Two identical cheeks hold a small camera upright between the plates of a drone's hub. Please design the cheek; 1,000 a year.

Datum: the tilt pivot, X to the nose, Z up. The hub plates are 2 mm thick, with inner faces at z = ±15. Each has slots 2.3 mm wide and 5.5 mm long, centred at x = -4 and x = 6. The camera is 19 mm wide and fills the space between the cheeks. It has two M2 threads a side, at the pivot and 6 mm below it. It must tilt its lens up from level to 40° and stop at both ends. Wave washers, 5 mm across, press on the cheek's outer face under the screw heads, and friction holds the setting.

The camera weighs 8 g. Stay between x = -15 and x = 11. The cheek goes in and out with the upper hub plate off, without screws of its own.

An 8 g camera asks little strength, so the hub slots settle the thickness: 2 mm sheet in slots of 2.3 mm. Phenolic laminate is routed with one small cutter.

The cheek is 30 mm high between the hub plates. Two tenons at each end, 5.2 mm long, pass through the plates' full 2 mm and hold it without screws. Reliefs of 1.7 mm at the tenons' roots clear the corners that a round cutter would leave, so the shoulders sit flat. The tenon tips are chamfered 0.5 mm to find their slots.

A 2.2 mm hole takes the pivot screw. The lower screw runs in an arc of 6 mm radius, 2.4 mm wide, and its ends stop the camera at level and at 40°. The body reaches 9.5 mm ahead of the pivot, just past the front tenon, and 11.5 mm behind.

The part in FreeCAD (millimetres):

```python
"""Camera plate. Lies flat: X toward the nose, Y up, the pivot at the origin."""

import math
import FreeCAD as App
import Part
from FreeCAD import Vector

PLATE_T = 2
PLATE_GAP = 30
M2_CLEAR = 2.2
LEAD_IN = 0.5
CAMERA_Y = 87
TENON_L, TENON_YS = 5.2, (83, 93)
TENON_RELIEF = 1.7
CHEEK_BACK, CHEEK_FRONT = 11.5, TENON_YS[-1] - CAMERA_Y + (TENON_L + TENON_RELIEF) / 2  # from the pivot
TILT, TILT_ARM, TILT_SLOT = 40, 6, 2.4


def polar(radius, angle):
    angle = math.radians(angle)
    return Vector(radius * math.cos(angle), radius * math.sin(angle), 0)


def tilt_slot():
    """The camera's lower screw runs in this arc, whose ends stop the tilt."""
    play = math.degrees((TILT_SLOT - M2_CLEAR) / 2 / TILT_ARM)
    start, end = 270 + play, 270 + TILT - play
    middle = (start + end) / 2
    r = TILT_SLOT / 2
    inner, outer = TILT_ARM - r, TILT_ARM + r
    arcs = [
        Part.Arc(polar(outer, start), polar(outer, middle), polar(outer, end)),
        Part.Arc(polar(outer, end), polar(TILT_ARM, end) + polar(r, end + 90), polar(inner, end)),
        Part.Arc(polar(inner, end), polar(inner, middle), polar(inner, start)),
        Part.Arc(polar(inner, start), polar(TILT_ARM, start) + polar(r, start - 90), polar(outer, start)),
    ]
    wire = Part.Wire([arc.toShape() for arc in arcs])
    return Part.Face(wire).extrude(Vector(0, 0, PLATE_T))


slot = tilt_slot()

# Upper half of the outline, from the back to the front
r = TENON_RELIEF / 2
edge_y = PLATE_GAP / 2
tip_y = edge_y + PLATE_T
up = Vector(0, 0, 1)
outline = []
start = Vector(-CHEEK_BACK, edge_y, 0)
for y in TENON_YS:
    back = y - CAMERA_Y - TENON_L / 2
    front = y - CAMERA_Y + TENON_L / 2
    outline.append(Part.makeLine(start, Vector(back - TENON_RELIEF, edge_y, 0)))
    outline.append(Part.makeCircle(r, Vector(back - r, edge_y, 0), up, 180, 360))
    outline += Part.makePolygon([
        Vector(back, edge_y, 0),
        Vector(back, tip_y - LEAD_IN, 0),
        Vector(back + LEAD_IN, tip_y, 0),
        Vector(front - LEAD_IN, tip_y, 0),
        Vector(front, tip_y - LEAD_IN, 0),
        Vector(front, edge_y, 0),
    ]).Edges
    # the last relief runs out at the front edge
    relief_end = 270 if y == TENON_YS[-1] else 360
    outline.append(Part.makeCircle(r, Vector(front + r, edge_y, 0), up, 180, relief_end))
    start = Vector(front + TENON_RELIEF, edge_y, 0)
outline += Part.makePolygon([
    Vector(CHEEK_FRONT, edge_y - r, 0),
    Vector(CHEEK_FRONT, 0, 0),
    Vector(-CHEEK_BACK, 0, 0),
    Vector(-CHEEK_BACK, edge_y, 0),
]).Edges

half = Part.Face(Part.Wire(outline)).extrude(Vector(0, 0, PLATE_T))
cheek = half.fuse(half.mirror(Vector(0, 0, 0), Vector(0, 1, 0))).removeSplitter()
cheek = cheek.cut(slot)
cheek = cheek.cut(Part.makeCylinder(M2_CLEAR / 2, PLATE_T))

result = cheek
Part.show(result)
```
